In a mopping robot's closed, greased gearbox, this gear takes the motor's drive at 3:1 and passes it on at 11:37, turning at 2,000 rpm with up to 13.5 mN m at stall. It runs on a fixed 2 mm steel pin between a 4.8 mm boss, whose face is the datum, and a flat lid at 10.7 mm. The acetal motor pinion (10 teeth, shift +0.35) is 16 mm away and spans 1.1 to 6.9 mm, and the next acetal wheel (37 teeth, shift −0.35) is 19.2 mm away and spans 6.5 to 10 mm, all in module 0.8 at 20°; another pinion's tips come within 13.3 mm of the pin at the lower level. We use 100,000 a year.

Two reductions meet on one pin, so wheel and pinion are a single moulding. Their teeth are formed in the same mould half, which keeps them concentric. Both neighbours are acetal, hence nylon here.

The wheel has 30 teeth and a 3.5 mm face. Its tips reach 12.5 mm, 0.8 mm clear of the other pinion. A 1.6 mm web joins rim and hub, and recesses on both sides keep the sections even, so the wheel shrinks round. The 11-tooth pinion is 5.8 mm long and covers the next wheel's whole face. At stall it carries 13.5/4.4 = 3.1 N.

The bore is 2.12 mm, a close running fit on the pin, because its play opens both meshes. Overall length is 10.3 mm, which leaves 0.4 mm of end play.

The lower hub is 7.8 mm across, wider than the boss it runs on. The gate sits on that outer margin, so its stub cannot rub or take up the end play.

The model, in FreeCAD:

```python
"""First gear."""

import math
import FreeCAD as App
import Part
from FreeCAD import Vector

THIN = 1.6
DRAFT, RIB_DRAFT = 1, 0.6
BEARING_PLAY = 0.12  # bores that set a gear mesh, on the diameter
LEAD = 0.3  # lead-in chamfers
MODULE, SHIFT, BACKLASH, PRESSURE = 0.8, 0.35, 0.16, math.radians(20)
STAGES = [(10, 30), (11, 37), (12, 41)]
FACE = 3.5
LOW_Z = 40.4
HUB_Z = (39.4, 49.7)
PIN_D = 2
FIRST_HUB_D = 7.8


def lean(height, angle=DRAFT):
    """How far a drafted wall leans over that height."""
    return abs(height) * math.tan(math.radians(angle))


def turned(*points):
    """A body of revolution through (radius, height) points."""
    section = Part.makePolygon([Vector(r, 0, z) for r, z in points + points[:1]])
    return Part.Face(section).revolve(Vector(0, 0, 0), Vector(0, 0, 1), 360)


def post(d, root, tip, angle=RIB_DRAFT):
    """A drafted round post, d across at its tip."""
    return turned((0, root), (d / 2 + lean(tip - root, angle), root), (d / 2, tip), (0, tip))


def toothed(teeth, root, flank, phase):
    """A gear's outline from its root radius and three (radius, half angle) points of a flank."""
    at = lambda r, a: Vector(r * math.cos(a), r * math.sin(a), 0)
    pitch, foot, tip, edges = 2 * math.pi / teeth, flank[0], flank[-1], []
    for k in range(teeth):
        mid = (k + phase) * pitch
        for side in (-1, 1):
            edges.append(Part.Arc(*(at(r, mid + side * a) for r, a in flank)).toShape())
            if foot[0] > root:
                edges.append(Part.makeLine(at(root, mid + side * foot[1]), at(foot[0], mid + side * foot[1])))
        edges.append(Part.makeLine(at(tip[0], mid - tip[1]), at(tip[0], mid + tip[1])))
        edges.append(Part.makeLine(at(root, mid + foot[1]), at(root, mid + pitch - foot[1])))
    return Part.Face(Part.Wire(Part.sortEdges(edges)[0]))


def spur(teeth, pinion):
    """An involute spur outline. Pinions are shifted out and show a gap toward -x; wheels show a tooth toward +x, and give most of the backlash."""
    shift, r = (SHIFT if pinion else -SHIFT), MODULE * teeth / 2
    base, root, tip = r * math.cos(PRESSURE), r + MODULE * (shift - 1.25), r + MODULE * (shift + 1)
    involute = lambda radius: math.tan(math.acos(base / radius)) - math.acos(base / radius)
    half = (MODULE * (math.pi / 2 + 2 * shift * math.tan(PRESSURE)) - BACKLASH * (0.25 if pinion else 0.75)) / (2 * r) + involute(r)
    foot = max(base, root)
    return toothed(teeth, root, [(x, half - involute(x)) for x in (foot, foot + 0.45 * (tip - foot), tip)], (teeth + 1) / 2 % 1 * pinion)


def web_radius(teeth):
    """Where a spur wheel's web meets its rim."""
    return MODULE * (teeth / 2 - SHIFT - 1.25) - THIN


def gear_wheel(teeth, z, hub_r):
    """A spur wheel with a rim and a web in its middle."""
    rim, sink = web_radius(teeth), (FACE - THIN) / 2
    wheel = spur(teeth, False).translated(Vector(0, 0, z)).extrude(Vector(0, 0, FACE))
    for face, floor in ((z, z + sink), (z + FACE, z + FACE - sink)):
        wheel = wheel.cut(turned((hub_r, face), (rim, face), (rim - LEAD, floor), (hub_r + LEAD, floor)))
    return wheel


def through_bore(d, low, high):
    """A bore with a lead-in at each end."""
    r = d / 2
    return turned((0, low), (r + LEAD, low), (r, low + LEAD), (r, high - LEAD), (r + LEAD, high), (0, high))


LOW = LOW_Z - HUB_Z[0]
HUB_L = HUB_Z[1] - HUB_Z[0]

step = FIRST_HUB_D / 2 + 0.1
gear = gear_wheel(STAGES[0][1], LOW, 5.7)
pinion = spur(STAGES[1][0], True).translated(Vector(0, 0, LOW + FACE))
gear = gear.fuse(pinion.extrude(Vector(0, 0, HUB_L - LOW - FACE))).removeSplitter()
gear = gear.cut(turned((step, LOW), (6.5, LOW), (6.5, LOW + (FACE - THIN) / 2), (step + LEAD, LOW + (FACE - THIN) / 2)))
gear = gear.fuse(post(FIRST_HUB_D, LOW, 0)).removeSplitter()
gear = gear.cut(through_bore(PIN_D + BEARING_PLAY, 0, HUB_L))

result = gear.removeSplitter()
Part.show(result)
```
